The bone of a small robot's right forearm carries the elbow's servo and the wrist's motor, and it must be light, because the shoulder has little torque to spare. In mm from the elbow axis (x outward, y backward, z up), the servo's shaft points inward, its lugs, 32.5 long, lie at x = −7 on 1.2 shims, its case, 22.5 x 12, reaches from there to x = 14 and from z = 6 down, and a pivot screw in an M2 insert seats at x = 18.2, inside a fork open from −20 to 18.7. The wrist's motor, 12 x 10 x 24, has its shaft down at x = 2 and its face at z = −55, over a 10 x 4 bearing with its base at −60.2; a 2 thick lid with screws at x = −7.1 and 11.1, z = −51, closes them from the front, covers screw to both sides at z = −41, and children tug the hand, 104 below the elbow, with 10 N; ten a year.

Both drives fit into one PETG bar, 16 mm deep and 74.5 mm long. It is filament-printed on its back with four perimeters and 30 % infill, which keeps the strength in the skin and the arm light.

The servo's pocket opens inward and to the front, and is 4.2 mm wider than the case. The servo goes in from the inner side, 4.2 mm too far forward, with its lead, and is then pushed back to its screw holes. A slot in the top lets the lead's plug through. The head is thickened to x = 18.2 for the pivot's insert, which takes a sideways tug together with the horn: 10 N x 104 mm = 1 N m. A tug to the front or back turns the elbow instead, as its servo has only 0.22 N m and yields at 2 N.

The motor and bearing lie in a cradle that opens forward, so they are laid in already joined and pressed home by the lid. The bearing takes side loads off the motor's gearbox. A window above the motor clears its terminals and passes its plug.

Screw pilots are 1.75 mm, for thread-forming screws.

The part in FreeCAD (millimetres):

```python
"""Right forearm link, about the elbow axis.

It is drawn as the left one, with x outward, and mirrored at the end: in the result, outward is -x.
"""

import FreeCAD as App
import Part
from FreeCAD import Vector

OUT = Vector(1, 0, 0)
IN = Vector(-1, 0, 0)
BACK = Vector(0, 1, 0)
FRONT = Vector(0, -1, 0)
UP = Vector(0, 0, 1)
PLAY = 0.2  # round a bought part in a printed pocket
LEAD_IN = 0.4
SMALL, LARGE = 2.2, 2.9  # thread-forming screws, ISO 7049
PILOT = {SMALL: 1.75, LARGE: 2.3}
BEARING_D = 10
BEARING_W = 4
BEARING_LIP_D = 7
PLUG_WAY = (5.4, 8.8)  # lets a servo's plug through
MICRO_L = 22.5
MICRO_W = 12
MICRO_BELOW = 21
MICRO_NEAR = 6
MICRO_LUGS = 32.5
MICRO_MID = MICRO_NEAR - MICRO_L / 2
MICRO_HOLES = [MICRO_MID - 14, MICRO_MID + 14]
MICRO_GROOVE = (4, 3.6)
MICRO_ASIDE = 4.2  # the servo goes in this far to one side, where its lead passes the lug's screw, and is then pushed home
SHIM_T = 1.2
N20_W = 12
N20_H = 10
N20_GEARS = 9
N20_CAN = 15
N20_BOSS = 0.8
FORE_L = 61.5
ELBOW_LUGS_X = -7
FORE_LINK_Y, FORE_LINK_TOP, FORE_LINK_X, FORE_HEAD_X, FORE_HEAD_END = 8, 13, (-10, 14), 18.2, -24
WRIST_X, WRIST_BEARING_Z = 2, -60.2
WRIST_MOTOR_Z = WRIST_BEARING_Z + BEARING_W + N20_BOSS + 2 * PLAY
LID_T, LID_TOP, LID_SCREWS, LID_SCREW_Z = 2, -30, (WRIST_X - 9.1, WRIST_X + 9.1), -51
FORE_SCREW_Z = -41
ELBOW_LEAD_X = (3.5, 12.7)
PIVOT_INSERT = (3, 3)


def block(x, y, z):
    """A box between the limits x, y and z."""
    return Part.makeBox(x[1] - x[0], y[1] - y[0], z[1] - z[0], Vector(x[0], y[0], z[0]))


def both(half, middle=0):
    return middle - half, middle + half


def holes(starts, way, d, depth, lead_in=0):
    tools = [Part.makeCylinder(d / 2, depth, start, way) for start in starts]
    if lead_in:
        tools += [Part.makeCone(d / 2 + lead_in, d / 2, lead_in, start, way) for start in starts]
    return tools


def pilots(starts, way, size, depth):
    return holes(starts, way, PILOT[size], depth, LEAD_IN)


def pocket(mouth, length, width, depth):
    """A rectangular pocket from the middle of its mouth toward +x, length along z, with a lead-in."""
    def outline(x, gap):
        y0, y1 = both(width / 2 + gap, mouth.y)
        z0, z1 = both(length / 2 + gap, mouth.z)
        return Part.makePolygon([Vector(x, y0, z0), Vector(x, y1, z0), Vector(x, y1, z1), Vector(x, y0, z1), Vector(x, y0, z0)])

    hollow = block((mouth.x, mouth.x + depth), both(width / 2 + PLAY, mouth.y), both(length / 2 + PLAY, mouth.z))
    throat = Part.makeLoft([outline(mouth.x + LEAD_IN, PLAY), outline(mouth.x, PLAY + LEAD_IN)], True, True)
    return [hollow, throat]


def micro_servo_seat(x, depth, aside, lug_depth, shim=0):
    """The pocket of an MG90S whose lugs lie at x, widened toward aside, with a groove there for the lead."""
    x, depth, lug_depth = x + shim, depth - shim, lug_depth + shim
    tools = pocket(Vector(x - lug_depth, 0, MICRO_MID) + aside * (MICRO_ASIDE / 2), MICRO_LUGS, MICRO_W + MICRO_ASIDE, lug_depth)
    tools += pocket(Vector(x, 0, MICRO_MID) + aside * (MICRO_ASIDE / 2), MICRO_L, MICRO_W + MICRO_ASIDE, depth)
    groove = Vector(x, 0, MICRO_NEAR + MICRO_GROOVE[0] / 2 - PLAY) + aside * MICRO_ASIDE
    tools += pocket(groove, MICRO_GROOVE[0], MICRO_GROOVE[1] - 2 * PLAY, depth)
    tools += pilots([Vector(x, 0, z) for z in MICRO_HOLES], OUT, SMALL, 8)
    return tools


def make_left_forearm_link():
    lid_y, can_end = LID_T - FORE_LINK_Y, WRIST_MOTOR_Z + N20_GEARS + N20_CAN
    link = block(FORE_LINK_X, both(FORE_LINK_Y), (-FORE_L, FORE_LINK_TOP))
    link = link.fuse(block((FORE_LINK_X[1], FORE_HEAD_X), both(FORE_LINK_Y), (FORE_HEAD_END, FORE_LINK_TOP))).removeSplitter()
    top_edges = [
        e for e in link.Edges
        if abs(e.CenterOfMass.z - FORE_LINK_TOP) < 0.01 and abs(abs(e.CenterOfMass.y) - FORE_LINK_Y) < 0.01
    ]
    link = link.makeFillet(2.5, top_edges)

    cuts = micro_servo_seat(ELBOW_LUGS_X, MICRO_BELOW + 0.7, FRONT, ELBOW_LUGS_X - FORE_LINK_X[0], SHIM_T)
    cuts.append(block(ELBOW_LEAD_X, both(PLUG_WAY[1] / 2), (0, FORE_LINK_TOP)))
    cuts += holes([Vector(FORE_HEAD_X, 0, 0)], IN, PIVOT_INSERT[0], PIVOT_INSERT[1] + 1)  # the insert is melted in flush, and the pivot's shoulder seats on it
    cuts.append(block(FORE_LINK_X, (-FORE_LINK_Y, lid_y), (-FORE_L, LID_TOP)))
    cuts.append(block(both(N20_W / 2 + PLAY, WRIST_X), (-FORE_LINK_Y, N20_H / 2), (WRIST_MOTOR_Z, can_end + PLAY)))
    cuts.append(block(both(4.8, WRIST_X), both(FORE_LINK_Y), (can_end, can_end + 6)))  # for the motor's terminals, and to pass its plug
    for d, low, high in ((BEARING_D + 0.1, WRIST_BEARING_Z, WRIST_BEARING_Z + BEARING_W + PLAY), (BEARING_LIP_D, -FORE_L, WRIST_MOTOR_Z)):  # cradle for the wrist's bearing
        cuts += holes([Vector(WRIST_X, 0, low)], UP, d, high - low)
        cuts.append(block(both(d / 2, WRIST_X), (lid_y, 0), (low, high)))
    cuts += pilots([Vector(x, lid_y, LID_SCREW_Z) for x in LID_SCREWS], BACK, SMALL, 5.2)
    for x, way in zip(FORE_LINK_X, (OUT, IN)):
        cuts += pilots([Vector(x, 0, FORE_SCREW_Z)], way, SMALL, 6)

    for tool in cuts:
        link = link.cut(tool)
    return link.removeSplitter()


part = make_left_forearm_link()

result = part.mirror(Vector(0, 0, 0), Vector(1, 0, 0))
Part.show(result)
```
